The base of our rolling cabinet needs a rail along the front and another along the rear, 2,000 a year. Each closes the gap under the floor panel and passes the load of the floor's edge, about 115 N at the front and 215 N at the rear, where a 10 kg steel bar stands on the floor panel, down to a batten that carries two casters.

Datum: centre of the case's width, underside of the base, outer face of the case.
- Floor panel: 18 mm thick, underside at 55 mm height. It can be drilled from above at 186.75 mm either side of centre, 7.5 mm in from the outer face.
- Batten: 18 mm thick, from height 0 to 18 mm. Its long edge is 9 mm behind the outer face.
- Sides: inner faces 366 mm either side of centre, housed 6 mm deep up to 15 mm behind the outer face.

The front one stays visible below the doors and will meet shoes.

A strip of 15 mm birch plywood, 744 x 55 mm, fills the space between floor and base underside and enters both side housings. It is small enough to nest in sheet left over from larger panels.

The main feature is a rebate along the lower inner edge, 18 mm high and 6 mm deep. The batten's edge fits into it, so the rail stands on the batten with a 6 mm ledge. The floor's load then goes down through wood and not through screws.

The 9 mm left in front of the batten takes three countersunk 4 x 40 screws, one in the middle and one 242 mm to each side, at the batten's mid-thickness. Each has 31 mm of its length in the batten. Two pilot holes in the top edge receive the screws from the floor.

The model, in CadQuery:

```python
"""Rail, as it stands at the front. The origin is 7.5 mm behind the outer face, which looks toward -Y."""

import cadquery as cq

WIDTH = 762
PLY = 15
FLOOR_T = 18
BATTEN_T = 18
RAIL_H = 55
HOUSE = 6
INNER_X = WIDTH / 2 - PLY
SPAN = 2 * (INNER_X + HOUSE)
BAY_X = (INNER_X + PLY / 2) / 2
CASE_SCREW = (4, 40)
CLEARANCE = {3: 3.4, 3.5: 4, 4: 4.5}
PILOT = {3: 2.1, 3.5: 2.5, 4: 2.8}
RAIL_SCREW_XS = [-242, 0, 242]
FLOOR_SCREW_XS = [-BAY_X, BAY_X]


def countersink(body, screw, plane, points):
    return (
        body.copyWorkplane(plane)
        .pushPoints(points)
        .cskHole(CLEARANCE[screw[0]], 2 * screw[0], 90)
    )


def pilot(body, screw, through, plane, points):
    """Pilot holes for screws that first pass through so much of another piece."""
    return (
        body.copyWorkplane(plane)
        .pushPoints(points)
        .hole(PILOT[screw[0]], screw[1] - through + 0.5)
    )


rail = cq.Workplane("XY").box(SPAN, PLY, RAIL_H, centered=(True, True, False))

# rebate for the batten
rebate = (
    cq.Workplane("XY")
    .box(SPAN, HOUSE, BATTEN_T, centered=(True, False, False))
    .translate((0, PLY / 2 - HOUSE, 0))
)
rail = rail.cut(rebate)

front = cq.Workplane("XZ", origin=(0, -PLY / 2, 0))
rail = countersink(rail, CASE_SCREW, front, [(x, BATTEN_T / 2) for x in RAIL_SCREW_XS])

top = cq.Workplane("XY", origin=(0, 0, RAIL_H))
rail = pilot(rail, CASE_SCREW, FLOOR_T, top, [(x, 0) for x in FLOOR_SCREW_XS])

result = rail
```
